Hold an ultrasonic module upright on a micro servo, so that it can look 90 degrees to either side. The servo's horn has a hub 7.2 mm across and 4 mm high, an arm 3.8 mm wide at its tip that reaches 15 mm forward of the pan axis, and an M2 centre screw; the horn may sit half a spline tooth, 8.6 degrees, off. The module's board is 45 x 20 x 1.6 mm with 2 mm holes 41.4 x 17 mm apart, has two 16 mm transducers 26 mm apart on its front, and takes its plugs from above. A circuit board's edge stands 30.5 mm behind the axis at the frame's height and must never be touched. In a classroom a child may push the frame backward with 10 N, 22 mm to one side. 200 are needed a year.

The swing decides the width. At 55 mm, with its rear face 12 mm ahead of the axis, the frame clears the circuit board by 3.0 mm at 90 degrees and by 0.8 mm with the horn half a tooth off.

It is PLA, printed solid and upright on its foot; only the horn's recess is bridged. The recess is 0.08 mm tighter than the horn, and the centre screw clamps 1.4 mm of foot over it.

The module slides down into grooves 1.8 mm wide, and the 44 mm window lets its transducers pass. That leaves only 0.5 mm of overlap a side on the board, which needs a test. A finger 1.4 mm thick clicks a 0.6 mm pip into one board hole. It is 13.7 mm long from root to pip, so it strains by 1.5 × 1.4 × 0.6 / 13.7² = 0.7%, along the layers. The finger's slot splits the lower bar, so a second bar runs behind it and shares the push.

CAD program (build123d, mm):

```python
"""Sensor frame. Origin on the pan axis, in the underside."""

from build123d import *

ON = (Align.CENTER, Align.CENTER, Align.MIN)
PRESS = 0.08  # interference of a pressed seat
LEAD_IN = 0.4  # chamfer on the frame's upright outer edges
LAYER = 0.2
CATCH_GAP = 0.6  # slit round a catch
PIP_D, PIP_TIP_D, PIP_H = 1.8, 1, 0.6  # stud on a catch that clicks into a 2 mm hole
HORN_SCREW_HOLE = 2.4
PCB = 1.6
HORN_HUB_D = 7.2
HORN_H = 4
HORN_REACH = 15
HORN_TIP_D = 3.8
FRAME_W, FRAME_H, FRAME_T, FRAME_AHEAD = 55, 25, 5, 12
FRAME_WINDOW, FRAME_BAR = 44, 5
FRAME_LIP, GROOVE_PLAY = 1.6, 0.1
FRAME_FOOT_W, FRAME_FOOT_H = 12, 5.4
FINGER_ROOT, FINGER_T, FINGER_END, GUARD_X, GUARD_T = 7, 1.4, 4, 25, 3  # catch behind the board, and the bar that guards it
RANGER_L, RANGER_H, RANGER_HOLE, RANGER_HOLES = 45, 20, 2, (41.4, 17)


def block(x, y, z, mode=Mode.ADD):
    """A box between the limits x, y and z, in the part being built."""
    with Locations((sum(x) / 2, sum(y) / 2, sum(z) / 2)):
        Box(abs(x[1] - x[0]), abs(y[1] - y[0]), abs(z[1] - z[0]), mode=mode)


def both_sides(half):
    """The outline that its right half and that half's mirror image make, counter-clockwise."""
    return [*half, *[(-x, y) for x, y in reversed(half)]]


def bridge_steps(at, hole, span):
    """Cuts a slot and a square, one layer each, into the ceiling at, so that the printer can bridge round a hole in it."""
    with Locations(at):
        Box(span, hole, LAYER, align=ON, mode=Mode.SUBTRACT)
        Box(hole, hole, 2 * LAYER, align=ON, mode=Mode.SUBTRACT)


def horn_outline(grow=0.0):
    """The horn from above, its arm toward -y."""
    hub, tip = HORN_HUB_D / 2 + grow, HORN_TIP_D / 2 + grow
    end = HORN_TIP_D / 2 - HORN_REACH
    with BuildSketch(mode=Mode.PRIVATE) as outline:
        Circle(hub)
        Polygon(*both_sides([(tip, end), (hub - 1, 0)]), align=None)
        with Locations((0, end)):
            Circle(tip)
    return outline.sketch


front = -FRAME_AHEAD - FRAME_T
with BuildPart() as frame:
    with BuildSketch(Plane.XZ.offset(FRAME_AHEAD)):
        Rectangle(FRAME_W, FRAME_H, align=(Align.CENTER, Align.MIN))
        with Locations((0, FRAME_BAR)):
            Rectangle(FRAME_WINDOW, FRAME_H, align=(Align.CENTER, Align.MIN), mode=Mode.SUBTRACT)
    extrude(amount=FRAME_T)
    chamfer(frame.edges().filter_by(Axis.Z).filter_by(lambda e: abs(e.center().X) > FRAME_W / 2 - 1), LEAD_IN)
    # foot that reaches back to the servo
    with BuildSketch():
        Circle(FRAME_FOOT_W / 2)
        Rectangle(FRAME_FOOT_W, FRAME_AHEAD, align=(Align.CENTER, Align.MAX))
    extrude(amount=FRAME_FOOT_H)
    # the HC-SR04 board, 45 x 20 x 1.6, slides into two grooves
    groove, groove_x = (front + FRAME_LIP - GROOVE_PLAY, front + FRAME_LIP + PCB + GROOVE_PLAY), RANGER_L / 2 + GROOVE_PLAY
    block((-groove_x, groove_x), groove, (FRAME_BAR, FRAME_H), Mode.SUBTRACT)
    chamfer([e for e in frame.edges().group_by(Axis.Z)[-1].filter_by(Axis.X) if groove[0] - 0.1 < e.center().Y < groove[1] + 0.1], 0.3)
    # a finger in a slot of the bar clicks into the board's lower hole on the +x side; the slot's sides limit its travel
    pip_x, pip_z = RANGER_HOLES[0] / 2, FRAME_BAR + (RANGER_H - RANGER_HOLES[1]) / 2
    end, top, finger = pip_x + RANGER_HOLE / 2, pip_z + RANGER_HOLE / 2, (groove[1] - GROOVE_PLAY, groove[1] - GROOVE_PLAY + FINGER_T)
    block((FRAME_FOOT_W / 2, GUARD_X), (-FRAME_AHEAD, GUARD_T - FRAME_AHEAD), (0, FRAME_BAR))
    block((FINGER_ROOT, groove_x), (finger[0] - CATCH_GAP, finger[1] + CATCH_GAP), (0, top + CATCH_GAP), Mode.SUBTRACT)
    block((FINGER_ROOT, end), finger, (0, FRAME_BAR))
    block((end - FINGER_END, end), finger, (FRAME_BAR, top))
    with Locations(Location((pip_x, finger[0], pip_z), (90, 0, 0))):
        Cone(PIP_D / 2, PIP_TIP_D / 2, PIP_H, align=ON)
    extrude(horn_outline(-PRESS / 2), amount=HORN_H, mode=Mode.SUBTRACT)
    chamfer(frame.faces().sort_by(Axis.Z)[0].inner_wires().sort_by(Axis.X)[0].edges(), 0.3)
    Cylinder(HORN_SCREW_HOLE / 2, FRAME_H, align=ON, mode=Mode.SUBTRACT)
    bridge_steps(Pos(0, 0, HORN_H), HORN_SCREW_HOLE + 0.1, HORN_HUB_D)

result = frame.part
```
